This is the heated pan of a tube heater. It takes two aluminium blocks side by side, each 95 x 76 x 51 mm and 0.9 kg, at up to 150 °C, and must keep 20 ml of spilt liquid off the electrics below.

Datum: centre of the underside, z up.

- Flat heater, 112 x 68 mm, pressed on from below by M4 screws at (±32, ±22).
- Cut-out: M3 at (±12, 0).
- Support posts: M4 at (±68, ±38). Earth: M4 at (68, 1).
- Sensor, 4 mm diameter, entering from the +x end at y = -8, z = 6; an M3 set screw locks it at x = 62.
- Top frame: M2.5 screws at (±44, ±53.5), reaching 7.5 mm below z = 45.5. A gasket seals there under a lip from 154 x 96 to 160 x 102 mm.

2,000 a year.

A spill stays in only if nothing goes through, so the pan is one A356 casting with blind holes. Gravity die casting suits the volume: milling it from solid would start at 2.3 kg for a 0.7 kg part. Underside, rim and block seat are then milled flat, and the pan is PTFE coated, with the underside and all threads masked: the earth lug must bear on bare metal.

The floor is 12 mm thick. An M4 hole with room for the tap and drill point is 10.2 mm deep, leaving 1.8 mm closed. The thick floor also spreads the heat and houses the sensor.

Inside it measures 154 x 96 mm at the floor, which gives the blocks 0.5 mm a side. The 3.8 mm walls have 2° draft. The widening gap holds about 21 ml below the rim. A gutter 5 mm wide and 1.5 mm deep round the seat catches small spills that run down the walls. None runs between the blocks: what falls into the 1 mm gap there lands on the seat and can creep under them.

Ears on the long sides, 12 mm deep, carry the M2.5 threads outside the wetted space.

The model, in FreeCAD:

```python
"""Heat well. A closed pan in one piece: it holds what is spilt, and its floor spreads the heat under both blocks. No hole goes through"""

import math
import FreeCAD as App
import Part
from FreeCAD import Vector

PITCH = {2.5: 0.45, 3: 0.5, 4: 0.7, 5: 0.8}
POINT = 140
WELL_L = 154
WELL_W = 96
WELL_H, WELL_R, WELL_DRAFT, FLOOR_T = 45.5, 3, 2, 12
RIM_L, RIM_W, RIM_R = WELL_L + 10, WELL_W + 10, 8  # the well's outside at its rim
GUTTER_W, GUTTER_H, LAND_R, LAND_SLOPE = 5, 1.5, 6, 30  # round the milled land that the blocks stand on
EAR_D, EAR_H = 7, 12  # for the bezel's screws
TAP_DEPTH = {2.5: 9, 3: 7, 4: 8.5}  # blind threads in the well
SCREW_X, SCREW_Y = 44, 53.5
BEZEL_SCREWS = [(x, y) for x in (-SCREW_X, SCREW_X) for y in (-SCREW_Y, SCREW_Y)]
CLAMP_SCREWS = [(x, y) for x in (-32, 32) for y in (-22, 22)]
CUTOUT_SCREWS = [(-12, 0), (12, 0)]
EARTH_AT, LOCK_AT = (68, 1), (62, -8)  # earth screw and the probe's set screw
PROBE_Z = 6
PROBE_BORE = 4.1
PROBE_DEPTH = 40
STANDOFFS = [(x, y) for x in (-68, 68) for y in (-38, 38)]


def tan(degrees):
    return math.tan(math.radians(degrees))


def outline(arcs):
    """A closed wire through arcs (x, y, start angle, end angle) of one radius, joined by lines."""
    edges = []
    for i, arc in enumerate(arcs):
        before = arcs[i - 1]
        edges.append(Part.makeLine(before.valueAt(before.LastParameter), arc.valueAt(arc.FirstParameter)))
        edges.append(arc)
    return Part.Wire(edges)


def rounded_rectangle(length, width, radius, z):
    x, y = length / 2 - radius, width / 2 - radius
    corners = [(x, y, 0), (-x, y, 90), (-x, -y, 180), (x, -y, 270)]
    return outline([Part.makeCircle(radius, Vector(cx, cy, z), Vector(0, 0, 1), a, a + 90) for cx, cy, a in corners])


def drafted(length, width, radius, at, top, bottom, draft):
    """A rounded block from top to bottom that has its sizes at the height at, and narrows downward."""
    sections = []
    for z in (bottom, top):
        grow = (z - at) * tan(draft)
        sections.append(rounded_rectangle(length + 2 * grow, width + 2 * grow, radius + grow, z))
    return Part.makeLoft(sections, True, True)


def ears(x, top):
    """A drafted slot across the well, with an ear at each end."""
    sections = []
    for z in (WELL_H - EAR_H, top):
        radius = EAR_D / 2 + (z - WELL_H) * tan(WELL_DRAFT)
        sections.append(outline([
            Part.makeCircle(radius, Vector(x, SCREW_Y, z), Vector(0, 0, 1), 0, 180),
            Part.makeCircle(radius, Vector(x, -SCREW_Y, z), Vector(0, 0, 1), 180, 360),
        ]))
    return Part.makeLoft(sections, True, True)


def floor_threads():
    """Blind threads in the well's underside, by size."""
    return {4: [*STANDOFFS, *CLAMP_SCREWS, EARTH_AT], 3: CUTOUT_SCREWS}


def drilled(d, depth):
    """A blind hole from z = 0 downward, ending in the drill's point."""
    down = Vector(0, 0, -1)
    hole = Part.makeCylinder(d / 2, depth, Vector(0, 0, 0), down)
    point = Part.makeCone(d / 2, 0, d / 2 / tan(POINT / 2), Vector(0, 0, -depth), down)
    return hole.fuse(point)


def drill_depth(d, depth):
    """Room for the tap's lead under a blind thread."""
    return depth + 1.6 * PITCH[d]


def tapped(d, depth):
    thread = Part.makeCylinder(d / 2, depth, Vector(0, 0, -depth))
    return drilled(d - PITCH[d], drill_depth(d, depth)).fuse(thread).removeSplitter()


def well_casting(stock=0):
    """The well before it is drilled, with stock on its rim, land and underside."""
    gutter_z = FLOOR_T - GUTTER_H
    hollow = drafted(WELL_L, WELL_W, WELL_R, FLOOR_T, WELL_H + stock, gutter_z, WELL_DRAFT)
    hollow = hollow.makeFillet(GUTTER_H, [e for e in hollow.Edges if e.CenterOfMass.z < gutter_z + 0.01])

    casting = drafted(RIM_L, RIM_W, RIM_R, WELL_H, WELL_H + stock, -stock, WELL_DRAFT)
    casting = casting.fuse([ears(x, WELL_H + stock) for x in (-SCREW_X, SCREW_X)]).removeSplitter()
    casting = casting.cut(hollow)
    land = drafted(WELL_L - 2 * GUTTER_W, WELL_W - 2 * GUTTER_W, LAND_R, FLOOR_T, FLOOR_T + stock, gutter_z, -LAND_SLOPE)
    casting = casting.fuse(land).removeSplitter()

    # the land's foot: the edges on the gutter's floor that lie inside the gutter's middle
    foot = [
        e for e in casting.Edges
        if abs(e.CenterOfMass.z - gutter_z) < 0.01
        and abs(e.CenterOfMass.x) < (WELL_L - GUTTER_W) / 2
        and abs(e.CenterOfMass.y) < (WELL_W - GUTTER_W) / 2
    ]
    return casting.makeFillet(GUTTER_H, foot)


holes = []
for d, places in floor_threads().items():
    hole = tapped(d, TAP_DEPTH[d]).rotated(Vector(0, 0, 0), Vector(1, 0, 0), 180)
    holes += [hole.translated(Vector(x, y, 0)) for x, y in places]
hole = tapped(2.5, TAP_DEPTH[2.5])
holes += [hole.translated(Vector(x, y, WELL_H)) for x, y in BEZEL_SCREWS]
holes.append(Part.makeCylinder(1.5, PROBE_Z, Vector(*LOCK_AT, 0)))
probe = drilled(PROBE_BORE, PROBE_DEPTH).rotated(Vector(0, 0, 0), Vector(0, 1, 0), 90)
holes.append(probe.translated(Vector(RIM_L / 2, LOCK_AT[1], PROBE_Z)))

result = well_casting().cut(holes)
Part.show(result)
```
